For docking, a mobile robot shows three brass charging bars through its shell. Design the insulating plate that carries them; 5 a year.

Datum: the upright plane that the dock's contacts touch, at the middle bar's centre.

- Bars: 87 x 15 mm, 16 mm deep, corners of 2 mm radius, fronts on the datum plane, 33.5 mm apart in height. Each has two M4 threads in its back, 60 mm apart.
- Shell: 3 mm thick, its outer face 15 to 16 mm behind the datum at the middle bar's centre. It leans back toward the top by about 7 degrees and curves in plan with a radius of about 415 mm. Its window is centred on the middle bar, 107 mm wide and 97 mm high, with corners of 9 mm radius.
- The leads' ring terminals connect from inside.

The dock presses with up to 80 N, and each bar carries up to 5 A. The joints must not loosen as the plastic creeps. The plate is visible and gets touched.

The plate has to match a curved, leaning shell and still hold three bars upright. For five a year I print it in PA12 powder, then fill and paint it.

A 152 x 128 mm flange follows the shell, 4 mm proud, with 0.1 mm left for glue. It overlaps the window on all sides, so docking force presses it against the shell. Its outer edge is rounded by 3 mm. A 106 x 96 mm body passes through the window with 0.5 mm of play all round.

The seats of the three bars share one upright plane, 16 mm behind the datum. The lower bar therefore sinks into the leaning plate, while the upper one barely touches it.

Behind each bar are two 8.5 mm holes, 11.5 mm long, each with a 12.5 mm recess at the back, 1.5 mm deep. They take brass sleeves, 12 mm long, and washers, which clamp each terminal to its bar metal on metal. A print can come out 0.3 mm thicker. With holes as long as the sleeves, the washer would then bear on nylon, and the joint would loosen as it creeps. So each sleeve stands 0.5 mm proud of its recess's floor, and in such a print still 0.2 mm. I mask seats and recesses before I fill and paint, so that no coat uses this up. Then the nylon can creep without loosening the joint, and the bar merely gains 0.5 mm of play in the plate, which the dock's push takes up.

CAD program (build123d, mm):

```python
"""Contact plate, placed as on the robot: z is up, the dock is toward -y, and the brief's datum lies at (0, -367, 229). The skirt is the robot's shell."""

import functools
import math
from build123d import *

BOND = 0.1  # glue line
SKIRT_ROWS = [
    (25, -369, (256, -295), 333, 297),
    (135, -361, (247, -286), 302, 297),
    (225, -352, (238, -277), 281, 296),
    (320, -338, (226, -267), 266, 295),
    (420, -311, (212, -254), 253, 294),
    (560, -264, (197, -216), 238, 292),
]
WAIST_Y = 30
TAIL_Y = 330
CORNER_R = 16
CONTACT_Z, CONTACT_PLATE, CONTACT_PROUD, CONTACT_EDGE_R = 229, (152, 128, 10), 4, 3
CONTACT_BODY, CONTACT_BACK = (106, 96, 9), -338
BAR = (87, 15, 16)
BAR_PITCH = 33.5
BAR_FACE = -367
BAR_R = 2
BAR_SCREWS = 60
BAR_SPACER, BAR_WASHER, BAR_PLAY = (8, 4.3, 12), (12, 4.3, 1), 0.5  # spacer and ISO 7093 washer clamp a lead's terminal to its bar, metal on metal
BAR_PROUD = 0.5  # of the spacer over its recess's floor, so that the washer clears the nylon even in a print 0.3 too thick


def grid(across, along, at=(0, 0)):
    """The corners of a hole pattern; a pair if one of its sides is 0."""
    return sorted({(at[0] + i * across / 2, at[1] + k * along / 2) for i in (-1, 1) for k in (-1, 1)})


def facing(point, normal):
    """A plane that looks along the normal, with its y axis upward."""
    return Plane(point, x_dir=Vector(0, 0, 1).cross(Vector(normal)), z_dir=normal)


def drilled(plane, points, d, depth):
    """Plain bores that go in from a plane, against its normal."""
    return [plane.location * Pos(*p, -depth) * Solid.make_cylinder(d / 2, depth) for p in points]


@functools.cache
def skirt_loft(inset=0):
    """The skirt's flanks, moved in by inset."""
    with BuildPart(mode=Mode.PRIVATE) as body:
        for k, (z, nose, (x, y), waist, tail) in enumerate(SKIRT_ROWS):
            below, above = SKIRT_ROWS[max(k - 1, 0)], SKIRT_ROWS[min(k + 1, len(SKIRT_ROWS) - 1)]
            front, flank = (inset * math.hypot(1, (above[i] - below[i]) / (above[0] - below[0])) for i in (1, 3))
            x, y = x - 0.87 * inset, y + 0.68 * front
            with BuildSketch(Plane.XY.offset(z)):
                with BuildLine():
                    ThreePointArc((-x, y), (0, nose + front), (x, y))
                    for s in (1, -1):
                        Spline((s * x, y), (s * (waist - flank), WAIST_Y), (s * (tail - inset), TAIL_Y))
                    Line((inset - tail, TAIL_Y), (tail - inset, TAIL_Y))
                make_face()
        loft()
        fillet([e for e in body.edges() if e.bounding_box().size.Z > 400 and e.center().Y < 0], CORNER_R - inset)
    return body.part


BAR_BACK = BAR_FACE + BAR[2]
BAR_PLACES = [facing((0, BAR_BACK, CONTACT_Z + k * BAR_PITCH), (0, -1, 0)).location for k in (1, 0, -1)]

with BuildPart() as plate:
    with BuildSketch(Plane.XZ.offset(300)):
        with Locations((0, CONTACT_Z)):
            RectangleRounded(*CONTACT_PLATE)
    extrude(amount=100)
    add(skirt_loft(-BOND), mode=Mode.SUBTRACT)
    with BuildSketch(Plane.XZ.offset(-CONTACT_BACK)):
        with Locations((0, CONTACT_Z)):
            RectangleRounded(*CONTACT_BODY)
    extrude(amount=50)
    add(skirt_loft(-CONTACT_PROUD), mode=Mode.INTERSECT)
    fillet(plate.faces().sort_by(SortBy.AREA)[-1].edges(), CONTACT_EDGE_R)
    for place in BAR_PLACES:
        with BuildSketch(Plane(place)):
            RectangleRounded(BAR[0] + 0.5, BAR[1] + 0.5, BAR_R)
        extrude(amount=30, mode=Mode.SUBTRACT)
        add(drilled(Plane(place), grid(BAR_SCREWS, 0), BAR_SPACER[0] + BAR_PLAY, BAR_SPACER[2]), mode=Mode.SUBTRACT)
        add(drilled(Plane(place).offset(BAR_PROUD - BAR_SPACER[2]), grid(BAR_SCREWS, 0), BAR_WASHER[0] + BAR_PLAY, BAR_WASHER[2] + BAR_PROUD), mode=Mode.SUBTRACT)

result = plate.part
```
